Between a stone tray and the upright board that carries it lies a spacer, bonded to the stone's underside. The board's top edge is 15 mm wide and 450 long, and the stone lies 10 mm above it. From one end, cam bolts with a 4 x 8 mm thread hang from the spacer at 45 and 405, and 6 mm dowels at 77 and 373, all on the board's middle plane; the dowels must stop 1 mm short of the stone. End panels stand flush with the board's inner face, and the spacer must clear them by 0.5 mm. If the bolts alone held the tray at its rated 5 kg, each would pull with about 375 N. Indoor use, 2,000 a year.

Solid ash holds a small thread and glues well, and a plain planed strip suits it. The grain runs lengthwise, so the 450 mm length hardly moves with the seasons.

The section is 14 x 10 mm. The height fills the gap, and the width, centred on the board's edge, leaves the 0.5 mm clearance at the inner face with the same step outside.

All four holes go right through, as the stone covers them. That lets a simple jig drill them without a depth stop. Pilots of 2.8 mm take the bolts, whose 8 mm thread ends 2 mm below the stone. The 6 mm holes take 9 mm of dowel.

How well the thread holds 375 N in ash should be tested on samples, since the strip's height allows at most 2 mm more thread.

CAD program (CadQuery, mm):

```python
"""Rail: the spacer. It lies on the middle of the board's top edge, just clear of the end panels. The stone covers its holes.
The origin is at the middle of its underside, not at one end; y runs along the board and z up to the stone."""

import cadquery as cq

LENGTH = 450
RAIL_W, RAIL_H = 14, 10
RAIL_CAM_INSET = 45
PILOT_D = 2.8
DOWEL_D = 6
DOWEL_STEP = 32  # from each cam toward the middle of its joint
BOTH = (-1, 1)


def with_dowels(cams, middle):
    """The places of the cams along a joint, and of the dowel beside each."""
    return {"Cam": cams, "Dowel": [s + DOWEL_STEP if s < middle else s - DOWEL_STEP for s in cams]}


RAIL_HOLES = with_dowels([end * (LENGTH / 2 - RAIL_CAM_INSET) for end in BOTH], 0)

result = (
    cq.Workplane("XY")
    .rect(RAIL_W, LENGTH)
    .extrude(RAIL_H)
    .faces(">Z")
    .workplane(origin=(0, 0, RAIL_H))
    .pushPoints([(0, y) for y in RAIL_HOLES["Cam"]])
    .hole(PILOT_D)
    .faces(">Z")
    .workplane(origin=(0, 0, RAIL_H))
    .pushPoints([(0, y) for y in RAIL_HOLES["Dowel"]])
    .hole(DOWEL_D)
)
```
